The front battery of a small wheeled robot stands in a pocket behind the hull's bow plate; this piece keeps it from sliding forward.

- The bow plate is upright, flat and 4 mm thick, in weldable aluminium 5052.
- From its inner face to the front of the battery pocket there are 58 mm to fill.
- The battery weighs 11 kg and is 130 mm wide; reckon with braking and bumps of 2 g, or 216 N.
- The piece stays in the hull for good.
- 25 a year.

All this piece has to do is fill 58 mm and take a push of 216 N. I saw it from 30 × 12 mm flat bar in 6061-T6, 58 mm long, with square ends and no holes. It is welded by one end to the bow plate, and the other end meets the battery pocket.

On the bar's 360 mm² the push makes 0.6 MPa, so strength doesn't decide the section. A box section would serve as well, but it would leave an open end with thin edges toward the battery, whereas the solid bar gives a flat face of 30 × 12 mm. The alloy welds to the bow plate, and the saw cut is the only operation, so the piece costs next to nothing.

The part in build123d (millimetres):

```python
"""Battery stop, a length of 30 x 12 flat bar. z = 0 is the bow plate's inner face; z runs aft to the battery pocket, x up."""

from build123d import *

HULL_T = 4
NOSE_X = -440
DECK_BEAM_W = 30
DECK_BEAM_H = 12
BATTERY_X = (-277.5, 98.5)
BATTERY_POCKET = (201, 134)
BATTERY_STOP_L = BATTERY_X[0] - BATTERY_POCKET[0] / 2 - NOSE_X - HULL_T


def block(xs, ys, zs, mode=Mode.ADD):
    with Locations((sum(xs) / 2, sum(ys) / 2, sum(zs) / 2)):
        Box(abs(xs[1] - xs[0]), abs(ys[1] - ys[0]), abs(zs[1] - zs[0]), mode=mode)


def about(half):
    return -half, half


with BuildPart() as stop:
    block((0, DECK_BEAM_H), about(DECK_BEAM_W / 2), (0, BATTERY_STOP_L))

result = stop.part
```
